The fast planet carrier of a gearbox is open at its rear. One part has to close it, hold the planet pins' rear ends and seat the carrier's rear bearing.

Measured rearward from the carrier's post faces:

- Three pin ends, 6.02 mm across, pressed in at radius 18 mm, 120° apart, placed within 0.012 mm.
- M3 threads in the posts at radius 21 mm, midway between the pins.
- A 25 × 37 × 7 mm ball bearing from 4 to 11 mm, its inner ring pressed on and stopped at the front.
- A fixed wall at 4 mm, outside the bearing. The carrier can float 0.3 mm toward it.
- A faster shaft through the middle: 18 mm across from 1 mm on, and 20 mm from 10 mm on.
- Housing bore round the part: 61 mm at its narrowest.

The carrier transmits 9 N m at peak and turns at 600 rpm in grease. Make 4,000 a year.

Plate and bearing seat are one piece, turned from C45 bar, so the seat can't shift against the plate. Loads are small: 9 / (3 × 0.018) = 167 N a pin, half of it here.

The disc is 54 mm across and 3 mm thick. That leaves 1 mm to the fixed wall, or 0.7 mm after the carrier's float. Nothing may stand proud in that gap, so the M3 screws are countersunk.

A step 28 mm across and 1 mm high carries the bearing's inner ring clear of the disc. It also stays 1 mm inside the pin holes. Behind it the journal is 25.01 mm across and 7 mm long, a light press for the bearing.

The bore is 21.5 mm. It clears the faster shaft by 0.75 mm at its thick part and leaves a 1.75 mm wall under the bearing.

CAD program (build123d, mm):

```python
"""First carrier plate."""

from math import cos, dist, radians, sin
from build123d import *

BEARING_FIT = 0.01
CLEAR = {2: 2.2, 2.5: 2.9, 3: 3.4, 4: 4.5, 5: 5.5}
BEARINGS = {"6204": (20, 47, 14), "6810": (50, 65, 7), "686": (6, 13, 5), "6805": (25, 37, 7), "6804": (20, 32, 7), "6002": (15, 32, 9), "6000": (10, 26, 8)}
NOSE_BRG, MAIN_BRG, SUN_BRG, CARRIER_BRG, INPUT_BRG, DRIVE_BRG, TAIL_BRG = BEARINGS.values()
CARRIER_BRG_AT = 64
CARRIER_BRG_END = CARRIER_BRG_AT + CARRIER_BRG[2]
MODULE = 0.8
SUN_TEETH = 18
PLANET_TEETH = 27
PLANETS = 3
PIN_R = MODULE * (SUN_TEETH + PLANET_TEETH) / 2
PIN_END_D = 6
THRUST_WASHER = (8.1, 14, 0.5)
FAST_FACE = 8
CARRIER_D = 54
POST_R = 21
FAST_AT = 51
FIRST_PLATE_END = 63
FAST_END = FAST_AT + FAST_FACE + 2 * THRUST_WASHER[2]


def stepped(start, rows, edge=0.4, inside=False, origin=None):
    """A stepped shaft or bore from the station start; rows are (diameter, end station). Every open edge gets a lead-in chamfer."""
    origin, way, points = start if origin is None else origin, -1 if inside else 1, []
    for k, (d, end) in enumerate(rows):
        for z, other, inward in ((start, k - 1, 1), (end, k + 1, -1)):
            rise = way * (d - rows[other][0]) / 2 if 0 <= other < len(rows) else edge + 1
            c = rise if rise < 0.55 else min(edge, rise - 0.45, end - start - 0.5)
            points += [(d - 2 * way * c, z - origin), (d, z + inward * c - origin)][::inward] if c > 0 else [(d, z - origin)]
        start = end
    return [p for p, q in zip(points, [(0, 0)] + points) if dist(p, q) > 1e-6]


FIRST_PLATE = (stepped(FAST_END, [(CARRIER_D, FIRST_PLATE_END), (28, CARRIER_BRG_AT), (CARRIER_BRG[0] + BEARING_FIT, CARRIER_BRG_END)]),
               stepped(FAST_END, [(21.5, CARRIER_BRG_END)], inside=True))
PLANET_ANGLES = [360 * k / PLANETS for k in range(PLANETS)]
POST_ANGLES = [a + 180 / PLANETS for a in PLANET_ANGLES]


def polar(r, angles):
    return [(r * cos(radians(a)), r * sin(radians(a))) for a in angles]


PIN_XY, POST_XY = polar(PIN_R, PLANET_ANGLES), polar(POST_R, POST_ANGLES)


def level(z):
    return Plane.XY.offset(z)


def half_section(outside, inside=None, radius=0):
    """What lies between two turned outlines, or between one and the axis; radius rounds the corners along the first."""
    inside = inside or [(0, outside[0][1]), (0, outside[-1][1])]
    with BuildSketch(Plane.XZ) as s:
        Polygon(*[(d / 2, z) for d, z in outside + inside[::-1]], align=None)
        if radius:
            fillet([v for v in s.vertices() if any(abs(v.X - d / 2) + abs(v.Y - z) < 1e-6 for d, z in outside[1:-1])], radius)
    return s.sketch


outlines = FIRST_PLATE
thickness = FIRST_PLATE_END - FAST_END
screw = 3

with BuildPart() as p:
    revolve(half_section(*outlines), Axis.Z)
    with Locations(level(thickness)):
        with Locations(*PIN_XY):
            Hole(PIN_END_D / 2)
        with Locations(*POST_XY):
            CounterSinkHole(CLEAR[screw] / 2, 1.12 * screw, thickness, 90)

result = p.part
```
